- Left side of the bunk in an unmanned weed boat. The operator on the bank must see the load through it.
- Datum: the foremost post, at the height of the side rail's top. The wall lies against the posts' inner faces.
- Fixings at 45 and 153 mm up, at 0, 470, 922, 1,035, 1,250 and 1,460 mm aft. On a leaning post they are at 708 (lower) and 731 (upper). Each is an M6 screw in a 10 mm sleeve.
- The belt's surface is 27 mm up. Cross tubes lie level with the datum.
- A swinging shaft crosses the wall's plane, 282 mm ahead at its nearest.
- Wet weed, 150 mm deep, pushes outward with about 40 N per metre.
- Sun, 0 to 45 °C. 30 a year.

Seeing the load calls for a clear sheet, and knocks from branches rule out acrylic. This is 3 mm polycarbonate, routed to 1,815 × 175 mm with 12 mm corners. Bare polycarbonate yellows and turns brittle in the sun, so the sheet must be a grade with UV protection on both faces.

It starts 235 mm ahead of the first post, clear of the shaft. Its lower edge is 2 mm above the cross tubes and its top 150 mm above the belt.

Strength is ample: over the widest gap, 470 mm, the push makes 1.1 N·m and about 4 MPa. Stiffness is not. The sheet may bow by one to three centimetres, but outward, away from the belt, so I accept that for the low weight.

Polycarbonate grows more than the aluminium frame, by about 0.9 mm from the middle to the end fixings over 30 degrees. The fourteen holes are therefore 13 mm, which leaves 1.5 mm all round each sleeve.

CAD program (CadQuery, mm):

```python
"""Left wall. x runs aft, y up and z outboard; the brief's datum lies at x = -185, y = 45, and the face at z = 3 lies against the posts."""

import math
import cadquery as cq

FRAME_TUBE = (30, 30, 3)
TUBE = FRAME_TUBE[0]
PLATE = 8
BUNK_Z = 30
BUNK_TOP = BUNK_Z + TUBE / 2
WALL_X, WALL_Z, WALL_T, WALL_CORNER = (-420, 1395), (47, 222), 3, 12
WALL_SCREW_Z, WALL_HOLE = (90, 198), 13  # the wall grows in the sun
POST_X = (-185, 285, 1275)
TALL_POST_X = 737
LEAN_POST_X = 515
LEAN = 12
BOX_POST_X = (850, 1065)
MAST_X = POST_X[1]


def sin(degrees):
    return math.sin(math.radians(degrees))


def cos(degrees):
    return math.cos(math.radians(degrees))


LEAN_SCREWS = [(z - BUNK_TOP - PLATE) / cos(LEAN) for z in WALL_SCREW_Z]
WALL_SCREWS = [(x, z) for x in (POST_X[0], POST_X[2], TALL_POST_X) for z in WALL_SCREW_Z] + [(LEAN_POST_X + s * sin(LEAN), z) for s, z in zip(LEAN_SCREWS, WALL_SCREW_Z)]
MAST_SCREWS = [(MAST_X, z) for z in WALL_SCREW_Z]
BOX_SCREWS = [(x, z) for x in BOX_POST_X for z in WALL_SCREW_Z]

screws = WALL_SCREWS + MAST_SCREWS + BOX_SCREWS

result = (
    cq.Workplane("XY", origin=(sum(WALL_X) / 2, sum(WALL_Z) / 2, 0))
    .rect(WALL_X[1] - WALL_X[0], WALL_Z[1] - WALL_Z[0])
    .extrude(WALL_T)
    .edges("|Z")
    .fillet(WALL_CORNER)
    .faces(">Z")
    .workplane(origin=(0, 0, 0))
    .pushPoints(screws)
    .hole(WALL_HOLE)
)
```
